A drone stands on two legs of aluminium tube, 30 mm outside and 28 mm inside. Each leg's upper end stands in a socket against a 3 mm web, which has two 3.4 mm holes, 8 mm either side of the leg's axis; M3 x 8 screws come through them from above. Design the part inside the tube that they pull on. It keeps the leg in its socket in flight, with about 0.25 kg hanging from it, and keeps the skid below from turning about the leg. Landing loads go from the tube's end straight into the web. The yearly need is 240.

The tube's wall is only 1 mm, too thin to tap, so the screws need metal inside it. A cup turned from 6061 gives them that and leaves the tube whole.

Its head is 5.5 mm thick. After the 3 mm web, an M3 x 8 screw has 5 mm left, and the through threads take all of it. The two threads sit 16 mm apart across the axis, so together they also fix the skid's direction, which one central screw couldn't.

The cup is bonded. At 27.7 mm it leaves 0.3 mm on the diameter for glue, and its 16 mm length gives about 1,350 mm² of joint. The leg's weight puts only a few newtons on it, but the screws pull far harder: at 1 N m each, about 3.3 kN together. The head is set flush with the tube's end or a hair below it, never proud, so that landing loads stay in the tube, and the glue may then have to carry all of that pull. It comes to 2.5 MPa, where a structural epoxy holds about 15. Behind the head it is bored to 25 mm to save weight, and a 0.5 mm chamfer at the open end leads it into the tube.

The model, in FreeCAD:

```python
"""Leg end. Bonded in the leg's top; two screws draw it against the socket's web and keep the skid straight.

Drawn upside down: z = 0 is the head's face at the web, and z runs down the leg."""

import FreeCAD as App
import Part
from FreeCAD import Vector

LEAD_IN = 0.5
TUBE_D = 30
TUBE_WALL = 1
GLUE_GAP = 0.3  # on the diameter, in a tube's raw bore
LEG_SCREWS = [(0, 8), (0, -8)]
LEG_END_L = 16
LEG_END_HEAD = 5.5
LEG_END_D, LEG_END_BORE = TUBE_D - 2 * TUBE_WALL - GLUE_GAP, 25


def spin(profile):
    """Revolves corners (radius, height) about the z axis."""
    points = [Vector(r, 0, z) for r, z in profile]
    face = Part.Face(Part.makePolygon(points + points[:1]))
    return face.revolve(Vector(0, 0, 0), Vector(0, 0, 1), 360)


LEG_END = [(0, 0), (LEG_END_D / 2, 0), (LEG_END_D / 2, LEG_END_L - LEAD_IN), (LEG_END_D / 2 - LEAD_IN, LEG_END_L), (LEG_END_BORE / 2, LEG_END_L),
           (LEG_END_BORE / 2, LEG_END_HEAD), (0, LEG_END_HEAD)]

end = spin(LEG_END)
end = end.cut([Part.makeCylinder(3 / 2, LEG_END_HEAD, Vector(x, y, 0)) for x, y in LEG_SCREWS])

result = end.removeSplitter()
Part.show(result)
```
